An intermediate gear carries the drive across to a vacuum robot's main brush.
- Driven by an acetal pinion: 12 teeth, module 0.5, profile shift +0.3, 10.5 mm away.
- Drives an acetal gear: 30 teeth, module 0.5, shift +0.3, 15 mm away on the opposite side, in line. The ratio to it is 1 to 1.
- Turns on a fixed steel pin of 2 mm, in a gap 3.9 mm wide.
- Brush torque 0.07 N m in steady work and 0.15 N m at peak, at 1,200 rpm.
- Fine dust around it, and no lubrication after assembly. 300,000 a year.

Both neighbours push the gear the same way, so the pin carries twice the tooth load. At peak that is 2 × 0.15/0.0075 = 40 N, or 40/(2 × 3.6) = 5.6 MPa in the bore. In steady work it is 2.6 MPa at 0.13 m/s, a product of 0.33 MPa m/s. That is too much for dry acetal but well within oil-soaked sintered bronze. Bronze also avoids acetal teeth rubbing on acetal at the brush's torque.

Pressing from powder gives teeth and bore in one stroke, and the pores hold the oil for life. It asks for a plain straight shape, so the gear has no hub or recess.

It has 30 teeth for the 1 to 1 ratio. A profile shift of −0.3 balances the +0.3 of both neighbours and keeps the centre distances standard. At 3.6 mm wide it has 0.3 mm of end play, and its 2.06 mm bore runs free on the pin.

The model, in build123d:

```python
"""Brush idler."""

import math
from build123d import *

DRAFT = 0.6
FINE = 0.5
SHIFT = 0.3
BACKLASH = 0.1
BRUSH_TEETH = 30
FACE = 3.6
IDLER_BORE = 2.06


def polar(r, angle, about=(0, 0)):
    return about[0] + r * math.cos(math.radians(angle)), about[1] + r * math.sin(math.radians(angle))


def discs(places, d):
    with BuildSketch() as sketch:
        with Locations(*[tuple(p[:2]) for p in places]):
            Circle(d / 2)
    return sketch.sketch


def disc(d, at=(0, 0)):
    return discs([at], d)


def teeth(module, count, shift):
    """Involute teeth of 20 degrees, the first one on +x."""
    pressure, pitch = math.radians(20), module * count / 2
    base, tip, root = pitch * math.cos(pressure), pitch + module * (0.95 + shift), pitch - module * (1.25 - shift)
    involute = lambda r: math.sqrt((r / base) ** 2 - 1) - math.acos(base / r)
    half = lambda r: math.degrees((math.pi / 2 + 2 * shift * math.tan(pressure) - BACKLASH) / count + involute(pitch) - involute(max(r, base)))
    foot = max(base, root)
    edges = []
    for angle in (360 * k / count for k in range(count)):
        at = lambda r, side, a=angle: (*polar(r, a + side * half(r)), 0)
        for side in (-1, 1):
            edges.append(Edge.make_three_point_arc(at(foot, side), at((foot + tip) / 2, side), at(tip, side)))
            if root < foot:
                edges.append(Edge.make_line(at(root, side), at(foot, side)))
        edges += [Edge.make_line(at(tip, -1), at(tip, 1)), Edge.make_line(at(root, 1), at(root, -1, angle + 360 / count))]
    face = Face(Wire(edges))
    return Sketch([face if face.normal_at().Z > 0 else -face])


def drafted(sketch, z0, z1, draft=DRAFT, on=Plane.XY):
    """Solids from the sketch at z0 to z1, their sides leaning in by the draft."""
    plane = on.offset(z0)
    way = plane.z_dir * (z1 - z0)
    solids = [Solid.extrude(plane * face, way) for face in sketch.faces()]
    sides = lambda solid: [f for f in solid.faces() if abs(f.normal_at().dot(plane.z_dir)) < 0.5]
    return [s.draft(sides(s), Plane(plane.origin, z_dir=way), draft) for s in solids] if draft else solids


def pad(sketch, z0, z1, draft=DRAFT, on=Plane.XY, mode=Mode.ADD):
    """Extrudes a sketch in the open BuildPart; it narrows from z0 to z1."""
    if draft:
        add(drafted(sketch, z0, z1, draft, on), mode=mode)
    else:
        extrude(on.offset(z0) * sketch, abs(z1 - z0), dir=on.z_dir * (z1 - z0), mode=mode)


def plate(sketch, z0, z1, on=Plane.XY):
    pad(sketch, z0, z1, 0, on)


def pierce(sketch, z0, z1, on=Plane.XY):
    pad(sketch, z0, z1, 0, on, Mode.SUBTRACT)


with BuildPart() as gear:
    plate(teeth(FINE, BRUSH_TEETH, -SHIFT), 0, FACE)
    pierce(disc(IDLER_BORE), 0, FACE)

result = gear.part
```
